Users reach the breakers of a rain- and dustproof panelboard through a hinged door, 3,000 a year, which closes an opening 254 × 648 mm with 8 mm corners and lies flush in the 2 mm cover. Seen from the front, from the opening's middle, the hinge axis is at x 128.5 with leaves on the door's outer face at y ±195.5; the handle's bearing, an 18 mm threaded barrel with flats 16 apart, passes through at x −79.5, y 0 and must not turn under 5 N m; guides and pads for two latch bars sit inside at x −79.5, y ±277 to ±281, and a directory pocket, 112 × 185, at x 24, y 57.5. The door squeezes a foam gasket of about 10 kPa, whose inner edge measures 228 × 622, from 6 to 4 mm, and is held against it by the hinges, a tongue at mid-height and the bars' tips at y ±314.

The door must keep an even squeeze on soft foam while held at only a few points. A flat plate of 2 mm S235 is enough, laser cut with no folds and painted after its fittings are welded on.

At 249 × 643 it leaves 2.5 all round and covers 10.5 of the gasket's width. Its 7 mm corners keep the gap there to about 3.

The foam pushes on the latch edge with 10.5 × 0.01 = 0.105 N/mm. Taken alone, the latch half, 124.5 wide, bows 5 × 0.105 × 314⁴ / (384 × 206,000 × 83) = 0.8 mm between tongue and bar. In 1.5 sheet that would be 1.8, nearly the whole 2 mm of squeeze.

The handle's hole is 18.3 across, with flats 16.3 apart. They hold the barrel against the 5 N m, so its nut needn't do so by friction.

The model, in OpenSCAD:

```openscad
// Door, seen from inside: x runs opposite to the brief's, and z = 0 is the outer face.

$fn = 96;

plate = 2;
door_w = 249;
door_h = 643;
door_r = 7;
latch_x = 79.5;
barrel_d = 18;
barrel_flats = 16;

eps = 0.01;

module rounded_rectangle(w, h, r) {
    offset(r = r)
        square([w - 2 * r, h - 2 * r], center = true);
}

// the flats keep the handle's bearing from turning
module barrel_hole() {
    intersection() {
        circle(r = barrel_d / 2 + 0.15);
        square([barrel_flats + 0.3, 2 * barrel_d], center = true);
    }
}

module door() {
    difference() {
        linear_extrude(height = plate)
            rounded_rectangle(door_w, door_h, door_r);
        translate([latch_x, 0, -eps])
            linear_extrude(height = plate + 2 * eps)
                barrel_hole();
    }
}

door();
```
